This fixed stem stands in the middle of an oil coupling on a robot's tool: it carries oil from behind, closes the hole in a sliding sleeve, and pushes the opposite coupling's valve open by 6.8 mm, against up to 28 N, when the faces stop 0.2 mm apart. From the coupler's front face, the sleeve at rest has a 7 mm hole from 6.4 to 3.8 mm forward, then a 12 mm bore to 12.6 mm back, and it slides back 6.8 mm; the coupler's 19.6 mm chamber steps out to 21 mm from 21 mm back to its end at 26.5 mm, and the sleeve's spring rests on the stem at that step with up to 65 N. The oil reaches 100 bar, the space round the spring must stay dry, and 1,200 stems are needed a year for 300,000 changes.

One turned piece of stainless 303 does the sealing, the pushing and the piping, so it has no joints to work loose. The head stands 7 mm forward, which gives the 6.8 mm push across the 0.2 mm gap.

O-rings on the 6.95 mm head and the 11.95 mm barrel seal in the sleeve. A third, on the foot, keeps oil out of the spring chamber.

The oil passages are matched. A 6 mm bore from behind gives 28 mm², and two crossed 3 mm holes open four mouths with the same area. Between the 4 mm neck and the sleeve's 7 mm hole there are 26 mm².

Oil behind the foot pushes it forward on the ring between 21 and 12 mm: 233 mm² x 10 N/mm² = 2.3 kN. The coupler's step takes that. The two springs push the other way with only 65 + 28 = 93 N, so a band 0.05 mm oversize, pressed into the 21 mm bore, is enough to hold the stem.

CAD program (build123d, mm):

```python
"""Valve stem."""

from collections import namedtuple
from build123d import *

UP = (0, 0, 1)
DOWN = (0, 0, -1)
RIGHT = (1, 0, 0)
OUTWARD = (0, 1, 0)
BELOW = (Align.CENTER, Align.CENTER, Align.MAX)
Bore = namedtuple("Bore", "d depth")
Groove = namedtuple("Groove", "d top width")
PLAY, TIGHT = 0.05, 0.05  # running and press fits, on the diameter
CARTRIDGE_D = 36
NOSE_H = 7
VALVE_D = 9
CARTRIDGE_L = 26.5
SPIDER = Bore(21, 3)
STEM_FOOT_Z = -21
VALVE_HEAD = 3
STEM_D = 4
STEM_HEAD_D = 7
SLIDER_BORE = 12  # the sleeve's bore, which runs on the barrel
STEM_NECK_Z, STEM_PORT_Z, STEM_BARREL_Z, STEM_PORT, STEM_BORE = -4.2, -7.2, -9, 3, Bore(6, 21)
STEM_GROOVE = Groove(5.4, NOSE_H - 1.1, 1.3)
SLIDER_GROOVE, FOOT_GROOVE = Groove(9.5, -10.2, 2), Groove(18.6, -22, 2)


def mouths(points, way=UP):
    return Locations(*[Plane(p, z_dir=way) for p in points])


def counterbore(d, depth):
    Cylinder(d / 2, depth, align=BELOW, mode=Mode.SUBTRACT)


def turned(profile):
    """A solid of revolution about z, from (diameter, z) corners."""
    with BuildPart() as part:
        with BuildSketch(Plane.XZ):
            Polygon(*[(d / 2, z) for d, z in profile], align=None)
        revolve(axis=Axis.Z)
    return part.part


def groove(size, from_d):
    low = size.top - size.width
    add(turned([(size.d, size.top), (from_d, size.top), (from_d, low), (size.d, low)]), mode=Mode.SUBTRACT)


def bar(outline):
    """An outline from top to bottom, closed along the axis."""
    return turned([(0, outline[0][1]), *outline, (0, outline[-1][1])])


STEM_OUTLINE = [(STEM_HEAD_D - PLAY - 0.6, NOSE_H), (STEM_HEAD_D - PLAY, NOSE_H - 0.3), (STEM_HEAD_D - PLAY, NOSE_H - VALVE_HEAD),
                (STEM_D, NOSE_H - VALVE_HEAD), (STEM_D, STEM_NECK_Z), (VALVE_D, STEM_NECK_Z), (VALVE_D, STEM_BARREL_Z),
                (SLIDER_BORE - 0.5, STEM_BARREL_Z), (SLIDER_BORE - PLAY, STEM_BARREL_Z - 0.4), (SLIDER_BORE - PLAY, STEM_FOOT_Z),
                (SPIDER.d - 0.4, STEM_FOOT_Z), (SPIDER.d - PLAY, STEM_FOOT_Z - 0.3), (SPIDER.d - PLAY, FOOT_GROOVE.top),
                (SPIDER.d + TIGHT, FOOT_GROOVE.top - FOOT_GROOVE.width), (SPIDER.d + TIGHT, -CARTRIDGE_L)]

with BuildPart() as part:
    add(bar(STEM_OUTLINE))
    for size in (STEM_GROOVE, SLIDER_GROOVE, FOOT_GROOVE):
        groove(size, CARTRIDGE_D)
    with mouths([(0, 0, -CARTRIDGE_L)], DOWN):
        counterbore(*STEM_BORE)
    for way in (RIGHT, OUTWARD):
        with mouths([(0, 0, STEM_PORT_Z)], way):
            Cylinder(STEM_PORT / 2, SLIDER_BORE, mode=Mode.SUBTRACT)

result = part.part
```
